Design the hood over a stepper motor's cable outlet, 30,000 a year. Datum: the point where the cable's axis meets the motor's flat side wall, x toward the motor's rear, y sideways.

The wall has two M3 threads at (0, ±10.2), right through its 4 mm of metal, with live parts behind. A notch for the leads is cut in it, 7 mm wide at x = -7, where it opens against the stator, and closed at x = 4.5. The hood must cover it to IP30.

The cable is 7.5 mm across. A rubber cone sits on it against the wall, 9 mm long, tapering 5° a side from 11.8 to 10.2 mm when free. The hood has to squeeze that cone by 0.3 mm in radius, so that it holds a 30 N pull. The rear face is at x = 9.5, and the hood may stand 12 mm off the wall. Live leads pass inside.

The hood clamps the rubber cone and covers live leads, so it is moulded in PBT-GF30 V0, stiff and flame-retardant.

Its middle is a conical socket, 11.2 mm at the wall with the cone's own 5° taper, which gives the 0.3 mm squeeze. It is 9.4 mm deep, 0.4 mm more than the free cone. The squeezed rubber needs more room than that, so the jacket must give; seating is to be tested. A 1.6 mm end wall with a 7.8 mm cable hole brings the height to 11 mm.

The base is 28.5 x 16 mm. It covers the notch and stops 1.5 mm short of the rear face. The screws sit in notches open to the sides, with their heads bearing 7.5 mm off the wall, so an M3 x 12 reaches 4.5 mm in, which uses the whole thread and ends just past it. A tongue 6.6 mm wide and 2 mm long drops into the wall's notch and keys the hood.

Four pockets from below thin the thick corners, which would otherwise sink. Socket and pockets open toward the wall and the screw notches outward, so the mould needs no slides.

The part in build123d (millimetres):

```python
"""Cable hood. z = 0 lies on the bracket's wall, and +x points to the motor's rear face."""

import math
from build123d import *

REAR_H = 16.5
TIE_HOLE = 3.4
CHAMFER = 0.3
HOOD_W, HOOD_H, HOOD_OUT = 28.5, 16, 11
HOOD_Z = 9.5
HOOD_TAPER = 6
HOOD_R = 1.5
HOOD_EDGE_R = 0.6
HOOD_WALL = 1.6
HOOD_SCREW_AT = 10.2
HOOD_NOTCH_W = 6.4
HOOD_SEAT = 7.5
HOOD_DRAFT = 1
HOOD_INSIDE_R = 0.3
SOCKET_D = 11.2
SOCKET_TAPER = 5
TONGUE_W, TONGUE_T, TONGUE_L = 6.6, 1.1, 2  # keys the hood into the notch
POCKET_L, POCKET_W, POCKET_DEEP = 6.6, 2.3, 9
POCKET_X, POCKET_Y = 5.1, 8.8
CABLE_HOLE = 7.8
ON_BASE = (Align.CENTER, Align.CENTER, Align.MIN)


def slope(angle):
    return math.tan(math.radians(angle))


def four(x, y):
    return [(x, y), (-x, y), (-x, -y), (x, -y)]


def section(corners):
    """Half a section (radius, z) for a revolve about Z."""
    with BuildSketch(Plane.XZ) as face:
        with BuildLine():
            Polyline(corners, close=True)
        make_face()
    return face.sketch


def drafted(sketch, z0, z1, angle, true_at):
    """The sketch drawn out from z0 to z1. It has its own size at true_at, and narrows upward by the angle."""
    with BuildPart() as solid:
        extrude(Pos(0, 0, z0) * sketch, amount=z1 - z0, dir=(0, 0, 1))
        sides = [f for f in solid.faces() if abs(f.normal_at().Z) < 0.5]
        draft(sides, Plane.XY.offset(true_at), angle)
    return solid.part


HOOD_SCREWS = [(0, -HOOD_SCREW_AT), (0, HOOD_SCREW_AT)]

socket_deep = HOOD_OUT - HOOD_WALL
with BuildSketch() as base:
    RectangleRounded(HOOD_H, HOOD_W, HOOD_R)
with BuildSketch() as notch:
    SlotCenterToCenter(2 * HOOD_SCREW_AT, HOOD_NOTCH_W, rotation=90)
with BuildSketch() as pocket:
    RectangleRounded(POCKET_W, POCKET_L, 0.8)
with BuildSketch() as tongue:
    with Locations((HOOD_Z - REAR_H + 0.1 + TONGUE_T / 2, 0)):
        RectangleRounded(TONGUE_T, TONGUE_W, 0.4)
with BuildPart() as notch_core:
    add(drafted(notch.sketch, HOOD_SEAT, HOOD_OUT + 1, -HOOD_DRAFT, HOOD_SEAT))
    fillet(notch_core.faces().sort_by(Axis.Z)[0].edges(), HOOD_INSIDE_R)
with BuildPart() as pocket_core:
    add(drafted(pocket.sketch, 0, POCKET_DEEP, 3 * HOOD_DRAFT, 0))
    fillet(pocket_core.faces().sort_by(Axis.Z)[-1].edges(), HOOD_INSIDE_R)
with BuildPart() as hood:
    add(drafted(base.sketch, 0, HOOD_OUT, HOOD_TAPER, 0))
    fillet(hood.faces().sort_by(Axis.Z)[-1].edges(), HOOD_EDGE_R)
    with Locations([(x, 2 * y) for x, y in HOOD_SCREWS]):
        add(notch_core.part, mode=Mode.SUBTRACT)
    revolve(section([(0, 0), (SOCKET_D / 2, 0), (SOCKET_D / 2 - socket_deep * slope(SOCKET_TAPER), socket_deep), (CABLE_HOLE / 2, socket_deep),
                     (CABLE_HOLE / 2 + CHAMFER, HOOD_OUT), (0, HOOD_OUT)]), Axis.Z, mode=Mode.SUBTRACT)
    with Locations(HOOD_SCREWS):
        Cone(TIE_HOLE / 2 + HOOD_SEAT * slope(HOOD_DRAFT), TIE_HOLE / 2, HOOD_SEAT, align=ON_BASE, mode=Mode.SUBTRACT)
    with Locations(four(POCKET_X, POCKET_Y)):
        add(pocket_core.part, mode=Mode.SUBTRACT)
    add(drafted(tongue.sketch, -TONGUE_L, 0, -2 * HOOD_DRAFT, 0))

result = hood.part
```
